- Closes the back of a steriliser's door above hinge and lock. Staff see and wipe this face whenever the door is open.
- Datum: the lid's centre; x toward the lock, z up.
- The round lid has 141 mm radius, reaches 134 °C and moves 1.5 mm along its axis. It must not be touched.
- The door's cover surrounds the part: inner walls at x = −167 and 169, top at z = 211. Its front slopes, which brings the top down to z = 209.7 at the plane of the supports.
- When the door shuts, a fixed hinge lug passes at x −165 to −143, up to z = 43. The latch pocket's mouth, from x = 143.5 outward, reaches z = 44.
- Flat supports in one plane, with M5 threads at x ±156, z 191 and x ±132, z 110.
- No load but wiping. Steam condenses here as the door opens, and 70% ethanol is used.
- 3,000 needed each year.

All the supports lie in one plane, so a flat sheet does the job and needs no bends. It is 0.8 mm stainless 304, which stands condensate and ethanol without a coating that could chip, and its mirror finish wipes clean. Staff wipe across its edges, which would be sharp if left as cut, so they are deburred all round, by about 0.2 mm, before the sheet is fitted.

The sheet is an arch over the lid. Its inner edge has 144 mm radius, 3 mm clear of the lid, so the lid moves freely and passes no heat by touch.

Its legs end at z = 44, which is 1 mm above the hinge lug and level with the pocket's mouth. They cannot go on down past the hinge: the strip beside the lid is only 29 mm wide there, and the lug takes 22 mm of it.

The width of 335 mm leaves 0.5 mm at each side wall of the cover, a gap narrow enough to look closed. The four screw holes are 5.5 mm, so the sheet can be centred round the lid before the M5 screws are tightened.

The top edge stands at z = 209, set by the cover's sloping wall and not by its top. That wall is at z = 209.7 in the plane of the supports, so an edge at z = 210 would run 0.3 mm into it. At z = 209 there is a gap of 0.7 mm.

CAD program (OpenSCAD, mm):

```openscad
// Upper liner, drawn flat. The origin is the lid's centre, x points toward the lock,
// y is the brief's z, and z points into the door.
// The heights below are measured from the bench, where the lid's centre is at AXIS_Z;
// only NOTCH_HALF is measured from the lid's centre.

$fn = 96;

BOTTOM = 38;
AXIS_Z = 246;
DOOR_X = [-170, 172];
LID_R = 141;
LINER_T = 0.8;
NOTCH_HALF = 44;
LINER_SCREWS = [for (side = [-1, 1]) [side * 156, 437]];
COVER_SCREWS = [for (side = [-1, 1]) [side * 132, 356]];
WALL = 3;
BROW = [-19, 460];

door_w = DOOR_X[1] - DOOR_X[0];
door_h = BROW[1] - BOTTOM;

module rounded_rectangle(size, r) {
    offset(r = r)
        square([size[0] - 2 * r, size[1] - 2 * r], center = true);
}

module sheet() {
    difference() {
        // the top edge lies 2 below the cover's top wall, to clear its sloping front
        translate([(DOOR_X[0] + DOOR_X[1]) / 2, (BOTTOM + BROW[1]) / 2 - AXIS_Z])
            rounded_rectangle([door_w - 2 * WALL - 1, door_h - 2 * WALL - 4], 2);

        // everything below the notch line
        translate([DOOR_X[0], BOTTOM - AXIS_Z])
            square([door_w, NOTCH_HALF + AXIS_Z - BOTTOM]);

        circle(r = LID_R + 3, $fn = 360);

        for (p = concat(LINER_SCREWS, COVER_SCREWS))
            translate([p[0], p[1] - AXIS_Z])
                circle(r = 2.75);
    }
}

// The edges are drawn square; deburr them all round by about 0.2.
linear_extrude(height = LINER_T)
    sheet();
```
